A transformer's core and coils, about 3,400 kg, are lowered by crane into the tank and must come to rest in the right place without anyone reaching in. Four feet under the lower clamps do this. Design the foot; yearly need 800.

The clamp is a steel channel with its back against the core, and that back is the datum. Its lower flange reaches 60 mm outward, and the flange's underside must end up 80 mm above the tank floor. On the floor stands a welded locating pin, its axis 86 mm out from the datum. The pin is 40 mm in diameter up to 20 mm height, then tapers to 20 mm at its tip, 40 mm above the floor.

Assume that the four feet carry the whole weight, 8.3 kN each. In transport the pins also hold the core sideways at its foot, while stays from the upper clamps to the tank's sides hold its top. It stands in hot oil and must not trap air.

The foot has to fill 80 mm of height and swallow a pin 40 mm tall. Square box tube of 80 x 80 x 6 gives both from stock: it is the right height as bought, and hollow where the pin goes. It is S235, sawn to 120 mm and welded under the clamp's flange.

The weight enters over the flange's 60 mm and goes down the tube's two side walls: 8,300 / (2 x 6 x 60) = 12 MPa. The sideways load asks far more of the walls, since it racks the square tube. Hard braking at 0.8 g along the clamp pushes the core with 0.8 x 4 x 8,300 = 26,560 N, of which the stays at the top take about half. The other 13,280 N may come on only two of the four pins, since their holes have play, and that puts 6,640 N on each of those two feet. Each corner then bends with 6,640 x 74 / 4 = 123,000 N mm, which over the tube's 120 mm length makes 123,000 / (120 x 6 x 6 / 6) = 171 MPa. S235 yields at 235 MPa, so 6 mm holds, but a 5 mm wall would yield.

Only the bottom wall is bored, 42 mm in diameter and 86 mm from the clamp's back. That leaves 1 mm all round the pin for welding errors between four feet and four pins. With the pin's 20 mm tip, the hole still catches when the load hangs 11 mm off centre. 

Both ends stay open, so oil runs in and air runs out. An oil-proof paint covers the steel.

CAD program (OpenSCAD, mm):

```openscad
// Core foot.

$fn = 96;

BASE_H = 100;
FLOOR_T = 5;
FLOOR_Z = BASE_H + FLOOR_T;
CORE_STEPS = [[270, 74], [240, 144], [200, 196], [150, 236], [90, 264]];  // strip width, and depth of the stack over that packet
WINDOW_H = 780;
YOKE_PAD_T = 15;
CORE_W = CORE_STEPS[0][0];
YOKE_SPAN = WINDOW_H + CORE_W;
YOKE_Z = [for (k = [0, 1]) FLOOR_Z + YOKE_PAD_T + CORE_W / 2 + k * YOKE_SPAN];
CLAMP_H = 140;
FOOT_H = YOKE_Z[0] - CLAMP_H / 2 - FLOOR_Z;
FOOT_T = 6;
FOOT_L = 120;
FOOT_PIN = 86;
FLOOR_PIN_D = 40;
FOOT_HOLE = FLOOR_PIN_D + 2;

module rounded_rect(w, h, r) {
    offset(r = r)
        square([w - 2 * r, h - 2 * r], center = true);
}

module box_section(w, h, wall) {
    difference() {
        rounded_rect(w, h, 2 * wall);
        rounded_rect(w - 2 * wall, h - 2 * wall, wall);
    }
}

difference() {
    rotate([-90, 0, 0])
        linear_extrude(height = FOOT_L)
            box_section(FOOT_H, FOOT_H, FOOT_T);
    translate([0, FOOT_PIN, -FOOT_H])
        cylinder(h = FOOT_H, d = FOOT_HOLE);
}
```
